This is the last link between a spacecraft's fill valve and its propellant manifold. Take the manifold's rear face as the datum. There the line enters a socket 6.4 mm in diameter and 3 deep to the start of its drill-point floor, with a 4.5 mm port behind it. On the same axis, 187 mm from that face, the valve's tube ends; it is 6.35 outside and 4.5 inside. Both neighbours are titanium. The line carries ADN monopropellant at 24 bar, must not leak through launch and months in vacuum, and should leave no step where propellant can lodge. One goes into each vehicle, so twelve a year.

Both ends lie on one axis, so a straight tube does it, and there is nothing to bend. I saw it from quarter-inch grade 2 titanium tube, the same metal as its neighbours, so both joints can be orbital welds with no seals to age.

It is 190 long: 187 to the valve's tube and 3 in the manifold's socket, which holds that end in line for its weld. The other end butts against the valve's tube.

Strength doesn't set the wall. At 24 bar, 2.4 × 3.2/0.9 is about 8.5 MPa. I choose 0.9 mm because it leaves a bore of 4.55, which meets the 4.5 of the valve's tube almost flush and gives the butt weld two equal edges.

The manifold's end misses the brief, and no shape of the line's end cures that. The socket's floor is a drill's cone, so a groove up to 0.57 mm wide stays open between the line's end and the port, and a gap of 0.025 runs from it round the tube to the weld; propellant can lodge in both. An end coned to suit the floor would fill the groove, but it would only touch there, and propellant could still creep past it into the gap.

The cure is a neck on the manifold in place of the socket, 6.35 outside, 4.5 inside and 20 long, with a line of 187 − 20 = 167 butt-welded to it. The brief gives the socket, so this choice is the lead engineer's: change the manifold, or accept a groove and a gap that hold propellant. I advise the neck, and no line should be cut or welded in until that is settled. The line below fits the socket.

The part in build123d (millimetres):

```python
"""Fill line. Its end at z = 0 lies 3 inside the manifold's rear face; z runs toward the valve."""

from functools import cache
from build123d import *

HALF_W = 250
TUBE_D = 6.35
TUBE_WALL = 0.9
TUBE_SOCKET = (6.4, 3)
MANIFOLD = (60, 50, 36)
FILL_L = 152
FILL_STUB = 190
UP = (Align.CENTER, Align.CENTER, Align.MIN)


@cache
def make_ring(outside, inside, height):
    """A plain tube that stands on z = 0."""
    with BuildPart() as ring:
        Cylinder(outside / 2, height, align=UP)
        Hole(inside / 2)
    return ring.part


length = HALF_W + FILL_L - FILL_STUB - MANIFOLD[1] / 2 + TUBE_SOCKET[1]

result = make_ring(TUBE_D, TUBE_D - 2 * TUBE_WALL, length)
```
